Above the rear end wall of a van's cabin, a partition has to close the opening up to the roof, so that the air unit behind it exchanges air with the cabin only through its ducts. With the van's middle and the wall's top edge as datum, the opening is 1,780 mm wide and rises to about 990 mm in the middle and 810 mm at the sides; through it pass two 40 mm square struts centred 560 mm out and about 885 mm up, two air ducts 250 × 50 mm centred 195 mm out with their undersides 885 mm up, return air beneath each duct, a stop button's body 440 mm to one side and 190 mm up, a screen's lead 310 mm up, and a cable bundle 800 mm up. It carries only air pressure and is hidden by a ceiling panel; 200 a year.

With no load but air pressure, a flat 5 mm sheet is enough, and every opening can be cut in one pass. I choose dark acrylic, which a laser cuts with a clean edge. It burns readily, so this choice must still pass the interior fire test.

The top follows the roof about 8 mm below the skin, a gap for a foam strip that lets the roof move. Struts and ducts get slots open to the top, 44 and 252 mm wide, so the sheet can be pushed up round them after they are in place. Above the ducts and struts these slots leave holes up to the skin that the foam strip doesn't fill: 252 mm wide over each duct, about 54 mm high at the end toward the van's middle and 32 mm at the outer end, in all nearly the duct's own section; and 44 mm wide over each strut, about 21 mm high falling to 9 mm. Left open, they would let air pass the partition outside the ducts. So I fill them with soft foam blocks cut to these tapers, 3 mm higher so that the skin squeezes them, and glued in before the ceiling panel goes on. Sealant closes the 2 mm beside each strut and the 6 mm under it, and the 1 mm beside and under each duct.

Under each duct a 240 × 140 mm window with 20 mm corners takes the return air; 29 mm of sheet remain between window and duct slot. The round holes are 50 mm for the button, 30 mm for the screen's lead and 70 mm for the cable bundle, and are plugged with foam round what passes through.

The part in CadQuery (millimetres):

```python
"""Rear bulkhead, drawn flat: x runs from the van's middle to its right, y is the height above the road. The end wall's top edge lies at y = 1330."""

import math
import cadquery as cq

NOSE_TIP, NOSE_LEAN = (4130, 190), 26
ROOF_ARCS = [(20000, 2), (4700, 15.3), (1710, 34.4), (4230, 11.5), (42600, 5.8)]  # centre line, nose to tail: radius, turn
CROWNS = [(26, 1420), (50, 1680), (82, 2280)]  # radius across the body, by the slope of the centre line
SKIN = 2
FAR = 5000
FLOOR_W = 890
HOOP_X = 1790
TAIL_HOOP_X = -2577
TUBE = 40
TAPE_GAP = 4
BOW_IN = SKIN + TAPE_GAP + TUBE / 2
STRUT_Y = 560
CEILING_DUCT = (250, 50, 2)
CEILING_DUCT_Y = 195
RETURN_Z = (2045, 2185)
WALL_X = 2231
WALL_Z = (830, 1330)
LINER_T = 3
CEILING_Z = 2215
SCREEN_Z, BUTTON, BULKHEAD_T, CABLE_Z = 1640, (440, 1520), 5, 2130


def sin(a):
    return math.sin(math.radians(a))


def cos(a):
    return math.cos(math.radians(a))


def polar(centre, r, a):
    return centre[0] + r * cos(a), centre[1] + r * sin(a)


def solve(f, lo, hi):
    """Where f changes sign between lo and hi."""
    for _ in range(50):
        mid = (lo + hi) / 2
        lo, hi = (mid, hi) if (f(mid) > 0) == (f(lo) > 0) else (lo, mid)
    return lo


def spine(s):
    """The roof's centre line, s along it from the skirt's tip: x, z, slope of its normal, radius across."""
    at, a = NOSE_TIP, NOSE_LEAN
    for k, (r, turn) in enumerate(ROOF_ARCS):
        step = math.degrees(s / r) if k == len(ROOF_ARCS) - 1 else min(math.degrees(s / r), turn)
        at, a, s = polar(polar(at, -r, a), r, a + step), a + step, s - r * math.radians(step)
        if abs(s) < 1e-6:
            break
    (a0, r0), (a1, r1) = CROWNS[:2] if a < CROWNS[1][0] else CROWNS[1:]
    return *at, a, 1 / (1 / r0 + (1 / r1 - 1 / r0) * min(max((a - a0) / (a1 - a0), 0), 1))


def roof(s, y=0, inset=0):
    """x and z of the roof and nose surface, s along the centre line and y beside it."""
    x, z, a, crown = spine(s)
    return polar((x, z), math.sqrt((crown - inset) ** 2 - y * y) - crown, a)


def at_x(x, y=0, inset=0):
    return solve(lambda s: roof(s, y, inset)[0] - x, -300, 9000)


SIDES = (1, -1)


def roof_z(x, y=0, inset=0):
    return roof(at_x(x, y, inset), y, inset)[1]


def hoop_face(x, way):
    return x + way * TUBE / 2, roof_z(x, STRUT_Y, BOW_IN + 8)


way = -1
start = hoop_face(TAIL_HOOP_X, 1)
end = hoop_face(-HOOP_X, -1)

x, half = way * (WALL_X + BULKHEAD_T), FLOOR_W - LINER_T
notch = start[1] + (end[1] - start[1]) * (x - start[0]) / (end[0] - start[0]) - 26


def top(y):
    return y, roof_z(x, y, 10)


sheet = (
    cq.Workplane("XY")
    .moveTo(*top(half))
    .threePointArc(top(0), top(-half))
    .lineTo(-half, WALL_Z[1])
    .lineTo(half, WALL_Z[1])
    .close()
    .extrude(BULKHEAD_T)
)

# The slots for struts and ducts are open to the top; once the sheet is up, foam blocks and sealant close what is left of them
strut_slots = (
    cq.Workplane("XY")
    .pushPoints([(s * STRUT_Y, notch) for s in SIDES])
    .rect(TUBE + 4, 200, centered=(True, False))
    .extrude(BULKHEAD_T)
)
sheet = sheet.cut(strut_slots)

for y, z, d in ((*BUTTON, 50), (0, SCREEN_Z, 30), (0, CABLE_Z, 70)):
    sheet = sheet.cut(cq.Workplane("XY").center(y, z).circle(d / 2).extrude(BULKHEAD_T))

# the ceiling ducts pass it, and under them the cabin's air goes back
duct_slots = (
    cq.Workplane("XY")
    .pushPoints([(s * CEILING_DUCT_Y, CEILING_Z - 1) for s in SIDES])
    .rect(CEILING_DUCT[0] + 2, FAR - (CEILING_Z - 1), centered=(True, False))
    .extrude(BULKHEAD_T)
)
returns = (
    cq.Workplane("XY")
    .pushPoints([(s * CEILING_DUCT_Y, sum(RETURN_Z) / 2) for s in SIDES])
    .rect(CEILING_DUCT[0] - 10, RETURN_Z[1] - RETURN_Z[0])
    .extrude(BULKHEAD_T)
    .edges("|Z")
    .fillet(20)
)

result = sheet.cut(duct_slots).cut(returns)
```
